A spring retractor for the spindle's hose rides on the robot's elbow. It is an aluminium tube, 90 mm outside and 660 mm long, and something must hold it above its deck plate.

Use the deck's top face and front edge as datum, all on the centre plane:
- The deck is 9.5 mm aluminium. It is solid for 100 mm behind its front edge; an opening follows.
- The tube's underside is 116 mm above the deck at the front edge and rises 3° forward. The tube reaches 468 mm behind that edge and 191 mm ahead of it.
- The hose passes below, and must be tied up 132 mm ahead of the edge, at about deck height.

The retractor weighs 6 kg. The hose pulls it forward along the tube's axis with up to 325 N over its stroke, and 1,300 N if the robot pulls on at the end of it. Allow 2 g sideways when the arm swings. It stands in trimming dust.

One upright plate can carry the tube and the hose tie together, so no separate arm is needed. I laser it from 9.5 mm 6061-T6, the deck's thickness, and weld it to deck and tube before painting.

The foot sits on 84 mm of the deck, within the solid part. The upper edge follows the tube's 3° slope for 296 mm, which spreads the hold along the thin tube. Ahead of the deck the plate drops to 18.5 mm below its top face, with a 20 × 14 mm slot there for the hose tie.

The foot seam is the weakest place. The hose's pull acts 159 mm above it: 1,300 × 159 / (9.5 × 84² / 6) = 18.5 MPa at worst. Sideways, 2 g would give the plate alone 118 × 159 / (84 × 9.5² / 6) = 15 MPa. The hose's pull is low enough for welded 6061. The swing would not be: it reverses, so the seam would see a range of 30 MPa, and a fillet weld in aluminium bears only some 20 to 25 MPa for two million swings.

So the foot has a rib on each side, 9.5 mm thick, 35 mm wide and 80 mm high, cut from the same sheet and welded to plate and deck 30 mm behind the deck's front edge. Sideways the foot then has 118 × 159 / (9.5 × 79.5² / 6) = 1.9 MPa, a range of 4 MPa. Above the ribs the plate is over three times as wide as its foot. Even if only 84 mm of that width took the swing, it would have 118 × 79 / (84 × 9.5² / 6) = 7.4 MPa there, a range of 15 MPa.

CAD program (FreeCAD, mm):

```python
"""Retractor web with its two ribs, drawn flat: x runs forward and y up from the elbow's joint, z through the thickness.

The deck's front edge is at x = 156, and its top face at y = 319.53.
"""

from math import cos, radians, sin, tan

import FreeCAD as App
import Part
from FreeCAD import Vector

RETRACTOR_Z = 310
RETRACTOR_AT = (-312, 456)
RETRACTOR_TILT = 3
RETRACTOR_D = 90
DECK_T = 9.53
WEB_T = 9.53
WEB_SLOT = (288, 318)
TIE_SLOT = (20, 14)
WEB_SEAM_X = (316, 20)
WEB = [(72, RETRACTOR_Z + DECK_T), (220, RETRACTOR_Z + DECK_T), (268, 301), (310, 301), (335, 400)]
RIB_X, RIB_W, RIB_H = 126, 35, 80  # one on each side, against the swing of the arm


def oblong(length, width, at=(0, 0)):
    return [(at[0] + i * length / 2, at[1] + j * width / 2) for i, j in ((1, -1), (1, 1), (-1, 1), (-1, -1))]


def outline(corners, radius):
    """A polygon with rounded corners."""
    points = [Vector(x, y, 0) for x, y in corners]
    arcs = []
    for k, point in enumerate(points):
        before = (point - points[k - 1]).normalize()
        after = (points[(k + 1) % len(points)] - point).normalize()
        half = before.getAngle(after) / 2
        inward = (after - before).normalize()
        arcs.append((point - before * (radius * tan(half)),
                     point + inward * (radius / cos(half) - radius),
                     point + after * (radius * tan(half))))
    edges = []
    for k, arc in enumerate(arcs):
        edges.append(Part.LineSegment(arcs[k - 1][2], arc[0]).toShape())
        edges.append(Part.Arc(*arc).toShape())
    return Part.Face(Part.Wire(edges))


tilt = radians(RETRACTOR_TILT)
under = Vector(RETRACTOR_AT[0] + RETRACTOR_D / 2 * sin(tilt), 0, RETRACTOR_AT[1] - RETRACTOR_D / 2 * cos(tilt))
edge = [(x, under.z + (x - under.x) * tan(tilt)) for x in WEB_SEAM_X]

web = outline(WEB + edge, 4).extrude(Vector(0, 0, WEB_T))
web = web.cut(outline(oblong(*TIE_SLOT, WEB_SLOT), 6).extrude(Vector(0, 0, WEB_T)))

# Both ribs as one block through the plate; they are cut from its sheet and welded on
ribs = Part.makeBox(WEB_T, RIB_H, WEB_T + 2 * RIB_W, Vector(RIB_X - WEB_T / 2, RETRACTOR_Z + DECK_T, -RIB_W))

result = web.fuse(ribs).removeSplitter()
Part.show(result)
```
